This is the shell between a pool robot's chassis and its removable hood. Take the middle of the front axle as origin: x across, y back, z up, mm.

Chassis bosses for 3.5 screws end at (±159, 130, 93.5), (±159, 172, 89.5) and (±56, −38, 44.5). The chassis' side walls stand at |x| 152, each with a slot 27 wide for the drive at y 103, open at the top; its front wall stands at y −48. The shell has to close the gaps there, so that the pump draws through the basket. Round both axles (y 0 and 206) the chassis has drums of radius 82, out to |x| 179. The hood's foot is 340 wide and runs from y −77 to 275. Its edge lies at z 80 at the nose, 104 at y 105 and 71 at the tail. Two screws hold the hood from below at (±161, 86).

A dry box with a flange of 278 × 142 (y 11–153) and a basket 252 wide (y 162–256) must stay reachable from above. Wheel flanges turn from |x| 181.

The lid's catch has two prongs, 25.6 apart outside and 30 across their barbs, at y 263, z 74, and lets go at up to 40 N. Fingers must get under the lid's lip, which ends at y 278. Air under the shell has to escape into the hood, level or nose up. Pool water and sun; 20,000 a year.

A large open shell with bosses and catch points suits injection moulding. Black ABS, 2.5 mm thick, is stiff enough and cheap for its area; the sun ages it, and the black pigment only slows that.

The opening is 296 mm wide and runs from y −28 to about 263, so the box cover stays in reach and the basket lifts straight out. A raised edge round the opening stands inside the hood, and the hood's foot lands on the ledge outside it.

The sides end at |x| 179, 2 mm clear of the wheel flanges. In front, the shell becomes a visor of up to 103 mm radius about the axle.

At the tail, two lugs 26 mm apart take the catch's prongs. Below them a recess, with its floor at y 270.8, gives the fingers 7 mm under the lip.

Four 5 mm holes in the ledge, two at its crest and two at the nose, let the air out in both attitudes. The screw heads sit in wells. Tongues and a baffle reach down to close the gaps to the chassis.

The part in FreeCAD (millimetres):

```python
"""Band."""

import math
import FreeCAD as App
import Part
from FreeCAD import Vector

WALL, DRAFT = 2.5, 0.75
CLEAR = 3.9
WHEELBASE = 206
PINION_Y = WHEELBASE / 2
SIDE_X = 152
DRUM_R = 82
DRUM_X = 179
FRONT_Y = -48
SLOT = 27
BAND_SCREWS = [(159, 130, 96), (159, 172, 92), (56, -38, 47)]  # x, y and height of the head's seat
SHEER = [(-110, 80), (-52, 80, 50), (4, 99, 180), (120, 107, 500), (238, 89, 150), (310, 54)]  # y, z and corner radius of the joint between hood and band
BAND_TOP = [(0, -81, 79), (60, -79, 79), (116, -72, 79), (152, -59, 80), (171, -30, 88), (174, 20, 99), (174, 105, 102), (171, 185, 95), (162, 241, 84), (144, 264, 76), (106, 273, 71), (55, 277, 69), (0, 278, 68)]
BAND_FOOT = [(0, -83, 55), (60, -81, 55), (117, -74, 55), (154, -61, 55), (173, -32, 55), (176, 20, 50), (177, 105, 25), (175, 190, 20), (170, 256, 5), (150, 281, 3), (108, 283, 3), (55, 284, 3), (0, 284, 3)]
VISOR, VISOR_Z, SKIRT_Z = [(0, 103), (80, 101), (140, 93), (165, 87), (186, 85)], 36, 31  # x, radius about the front axle
VISOR_EDGE = [(0, -93, 1100), (DRUM_X, -78, 36), (DRUM_X, 300, 0), (0, 300, 0)]  # it ends with the drums, clear of the wheels' flanges
MOUTH_AFT = 263
MOUTH = [(0, -28, 0), (148, -28, 36), (148, MOUTH_AFT - 4, 36), (0, MOUTH_AFT + 0.8, 1500)]  # the band's opening
BAND_VENTS, BAND_VENT_D = [(160, 100), (30, -68)], 5  # at the crest and the nose of the band's ledge, under the hood: the air leaves its skirts here, level or nose up
FINGER_RECESS, RECESS_Y = [(-66, 82), (-23, 12), (23, 12), (66, 82)], 270.8  # x, z, and the y of its floor
HOOD_SCREW = (161, 86, 103.5)  # reached from below between the wheels
CATCH_X = 13


def both(*solids):
    """The solids and their mirror images on the other side."""
    return [*solids, *(s.mirror(Vector(0, 0, 0), Vector(1, 0, 0)) for s in solids)]


def pairs(places):
    return [(side * x, *rest) for x, *rest in places for side in (1, -1)]


def slope(height, angle=DRAFT):
    return abs(height) * math.tan(math.radians(angle))


def block(x0, x1, y0, y1, z0, z1):
    return Part.makeBox(abs(x1 - x0), abs(y1 - y0), abs(z1 - z0), Vector(min(x0, x1), min(y0, y1), min(z0, z1)))


def pin(d, z0, z1, x=0, y=0):
    return Part.makeCylinder(d / 2, abs(z1 - z0), Vector(x, y, min(z0, z1)))


def axle_pin(d, x0, x1, y):
    """A pin along x, about the axle at y."""
    return Part.makeCylinder(d / 2, x1 - x0, Vector(x1, y, 0), Vector(-1, 0, 0))


def post(d, root, tip, x=0, y=0, draft=DRAFT):
    """A drafted round post, d across at its tip."""
    return Part.makeCone(d / 2 + slope(tip - root, draft), d / 2, abs(tip - root), Vector(x, y, root), Vector(0, 0, tip - root))


def pad(x0, x1, y0, y1, root, tip, draft=DRAFT):
    """A drafted block, of these sizes at its root."""
    s = slope(tip - root, draft)
    a, b = (0, s) if tip > root else (s, 0)  # inset of the lower and the upper end
    wedge = Part.makeWedge(
        x0 + a, min(root, tip), -y1 + a, -y1 + b, x0 + b,
        x1 - a, max(root, tip), -y0 - a, -y0 - b, x1 - b)
    return wedge.transformed(App.Placement(Vector(0, 0, 0), App.Rotation(Vector(1, 0, 0), 90)).toMatrix())


def rib(x0, x1, y, root, tip, t=1.5):
    """A drafted rib along x, t thick at its tip."""
    half = t / 2 + slope(tip - root)
    return pad(x0, x1, y - half, y + half, root, tip)


def across(points, x0=-300, x1=300):
    """A side view (y, z), extruded along x."""
    outline = [Vector(x0, y, z) for y, z in points]
    return Part.Face(Part.makePolygon(outline + outline[:1])).extrude(Vector(x1 - x0, 0, 0))


def cornered(corners, grow=0.0):
    """An anticlockwise outline through corners (x, y, radius), offset outward by grow."""
    spots, turns = [Vector(c[0], c[1], 0) for c in corners], []
    for k, corner in enumerate(corners):
        a = (spots[k] - spots[k - 1]).normalize()
        b = (spots[(k + 1) % len(spots)] - spots[k]).normalize()
        angle = math.atan2(a.cross(b).z, a.dot(b))
        out = Vector((a + b).y, -(a + b).x, 0).normalize()
        at = spots[k] + out * (grow / math.cos(angle / 2))
        r = max(corner[2] + math.copysign(1, angle) * grow, 0) if len(corner) > 2 and corner[2] else 0
        reach = r * abs(math.tan(angle / 2))
        if abs(angle) > 1e-6:
            turns.append((at - a * reach, at - out * math.copysign(r / math.cos(angle / 2) - r, angle), at + b * reach))
    edges = []
    for p, q in zip(turns, turns[1:] + turns[:1]):
        if (p[2] - p[0]).Length > 1e-6:
            edges.append(Part.Arc(*p).toShape())
        edges.append(Part.LineSegment(p[2], q[0]).toShape())
    return Part.Wire(edges)


def plan(half, grow=0.0, root=85, tip=190, draft=0.0):
    """An upright prism on a half outline, narrowing toward tip by its draft."""
    corners = half + [(-x, y, r) for x, y, r in half[-2:0:-1]]
    foot = cornered(corners, grow).translated(Vector(0, 0, root))
    if not draft:
        return Part.Face(foot).extrude(Vector(0, 0, tip - root))
    head = cornered(corners, grow - slope(tip - root, draft)).translated(Vector(0, 0, tip))
    return Part.makeLoft([foot, head], True, True)


def side_view(corners, grow=0.0, x0=-300, x1=300):
    place = App.Placement(Vector(x0, 0, 0), App.Rotation(Vector(1, 1, 1), 120))  # x, y to y, z
    return Part.Face(cornered(corners, grow).transformed(place.toMatrix())).extrude(Vector(x1 - x0, 0, 0))


def spline(points, knots, start, end):
    """A cubic spline through points at the parameters knots, with these derivatives at its ends."""
    n = len(points)
    h = [b - a for a, b in zip(knots, knots[1:])]
    m = [start] + [Vector(0, 0, 0)] * (n - 2) + [end]
    for _ in range(80):  # the derivatives settle where the curvature is continuous
        for i in range(1, n - 1):
            pull = (points[i] - points[i - 1]) * (3 * h[i] / h[i - 1]) + (points[i + 1] - points[i]) * (3 * h[i - 1] / h[i])
            m[i] = (pull - m[i - 1] * h[i] - m[i + 1] * h[i - 1]) * (0.5 / (h[i - 1] + h[i]))
    poles = [points[0], points[0] + m[0] * (h[0] / 3)]
    for i in range(1, n - 1):
        a = points[i] + m[i] * (h[i] / 3)
        b = points[i + 1] - m[i + 1] * (h[i] / 3)
        poles.append(a - (b - a) * (h[i - 1] / h[i]))
    poles += [points[-1] - m[-1] * (h[-1] / 3), points[-1]]
    curve = Part.BSplineCurve()
    curve.buildFromPolesMultsKnots(poles, [4] + [1] * (n - 2) + [4], knots, False, 3)
    return curve.toShape()


def walls(low, high, z0, z1, inset):
    """Leaning walls, lofted through two half outlines of points, from z0 to z1."""
    low, high = ([Vector(*p) for p in half] + [Vector(-x, y, z) for x, y, z in half[-2:0:-1]] for half in (low, high))
    leans, run, rings = [(b - a) * (1 / (b.z - a.z)) for a, b in zip(low, high)], [0.0], []
    for a, b in zip(low, low[1:]):
        run.append(run[-1] + (b - a).Length)
    for z in (z0, z1):
        points = [a + lean * (z - a.z) for a, lean in zip(low, leans)]
        ways = [((q - p).normalize() + (p - o).normalize()).cross(Vector(0, 0, 1)).normalize() for o, p, q in zip(points[-1:] + points, points, points[1:] + points[:1])]
        inner = [p - way * (inset * math.hypot(1, lean.dot(way))) for p, way, lean in zip(points, ways, leans)]
        half = len(low) // 2 + 1
        side = spline(inner[:half], run[:half], Vector(1, 0, 0), Vector(-1, 0, 0))
        rings.append(Part.Wire(both(side)))
    return Part.makeLoft(rings, True, True)


def under_sheer(lift=0.0):
    return side_view([(SHEER[0][0], -130), (SHEER[-1][0], -130), *SHEER[::-1]], lift)


LEDGE = WALL + 0.05  # the hood screws' heads bear this far below the height in HOOD_SCREW


def arch(profile, y, inset):
    """A body of revolution about an axle, on a half profile (x, radius)."""
    half = [(min(x, profile[-1][0] - inset), r - inset) for x, r in profile]
    outline = [Vector(-x, y, -r) for x, r in half[::-1] if x] + [Vector(x, y, -r) for x, r in half]
    if not profile[0][0]:
        curve = Part.BSplineCurve()
        curve.interpolate(outline)
        crown = [curve.toShape()]
    else:
        crown = Part.makePolygon(outline).Edges
    legs = Part.makePolygon([outline[-1], Vector(outline[-1].x, y, 0), Vector(outline[0].x, y, 0), outline[0]])
    return Part.Face(Part.Wire([*crown, *legs.Edges])).revolve(Vector(0, y, 0), Vector(1, 0, 0), 360)


BAND_BASE = -4


def band_body(inset):
    skirt = walls(BAND_TOP, BAND_FOOT, BAND_BASE, 112, inset).common(under_sheer(-0.05 - inset)).Solids[0]
    if not inset:
        skirt = skirt.makeFillet(3, [e for f in skirt.Faces if isinstance(f.Surface, Part.BSplineSurface) for e in f.Edges if min(v.Z for v in e.Vertexes) > 50])
    visor = arch(VISOR, 0, inset).common(under_sheer(-7 - inset))
    fender = arch([(118, 60), (148, 85 - inset / 5), (186, 85 - inset / 5)], WHEELBASE, inset)
    place = App.Placement(Vector(0, RECESS_Y - inset, 70), App.Rotation(Vector(1, 0, 0), 5)) * App.Placement(Vector(0, 0, -70), App.Rotation(Vector(1, 0, 0), 90))
    floor = cornered([(x, z, 5) for x, z in FINGER_RECESS], inset).transformed(place.toMatrix())
    recess = Part.Face(floor).extrude(Vector(0, 40, 0))
    return skirt.fuse([visor, fender]).cut([recess, block(-300, 300, -200, 400, -100, BAND_BASE)]).Solids[0]


def band_trim():
    """What lies under the band's lower edge."""
    steps = across([(-120, -10), (300, -10), (300, 0.1), (WHEELBASE, 0.1), (WHEELBASE, SKIRT_Z), (0, SKIRT_Z), (0, VISOR_Z), (-120, VISOR_Z)])
    return steps.fuse(both(*[axle_pin(2 * DRUM_R + 1.8, SIDE_X - 4.2, 300, y) for y in (0, WHEELBASE)], block(SIDE_X - 4.2, 300, WHEELBASE, 300, 0, VISOR_Z)))


wells = pairs(BAND_SCREWS)
tongues = both(pad(SIDE_X - 3.2, SIDE_X + 0.3, PINION_Y - SLOT / 2 - 1.05, PINION_Y + SLOT / 2 + 1.05, 108, 6, 0.55).cut(axle_pin(SLOT, 140, 160, PINION_Y)))
baffle = rib(3 - SIDE_X, SIDE_X - 3, FRONT_Y - 1.8, 84, 70)  # with tongues and laps it closes the chassis, so that the pump draws through the basket
laps = both(pad(SIDE_X - 5.6, SIDE_X - 2.5, 252, 300, 90, 0.1, 0.55).cut(axle_pin(2 * DRUM_R - 14, 140, 160, WHEELBASE)))
under = [post(12, 108, z - WALL, x, y) for x, y, z in wells] + [post(10, 108, z - LEDGE, x, y) for x, y, z in pairs([HOOD_SCREW])] + tongues + laps + [baffle]
mouth = plan(MOUTH, 0, 66, 120).cut(both(block(CATCH_X, CATCH_X + 10, MOUTH_AFT - 5.5, 280, 60, 130))).fuse(block(-CATCH_X, CATCH_X, 250, MOUTH_AFT + 3.3, 66, 120))  # lugs for the lid's catch

room = max(band_body(WALL).cut(under).Solids, key=lambda s: s.Volume)
band = band_body(0).cut(room)
band = band.fuse(plan(MOUTH, 2.3, 60, 115, 0.55).common(under_sheer(2.5)).cut(under_sheer(-1)))
band = band.cut(band_trim().cut([*laps, *both(block(SIDE_X - 4, SIDE_X + 1, PINION_Y - 15, PINION_Y + 15, 5, 40))]))
band = band.cut(block(-250, 250, -150, 350, -9, 120).cut(plan(VISOR_EDGE, 0, -10, 130)))
band = band.cut(mouth)
band = band.cut([post(8, 112, z, x, y) for x, y, z in wells] + [pin(CLEAR, z - 3, z + 2, x, y) for x, y, z in wells + pairs([HOOD_SCREW])])
band = band.cut([pin(BAND_VENT_D, 70, 110, x, y) for x, y in pairs(BAND_VENTS)])

result = band.removeSplitter()
Part.show(result)
```
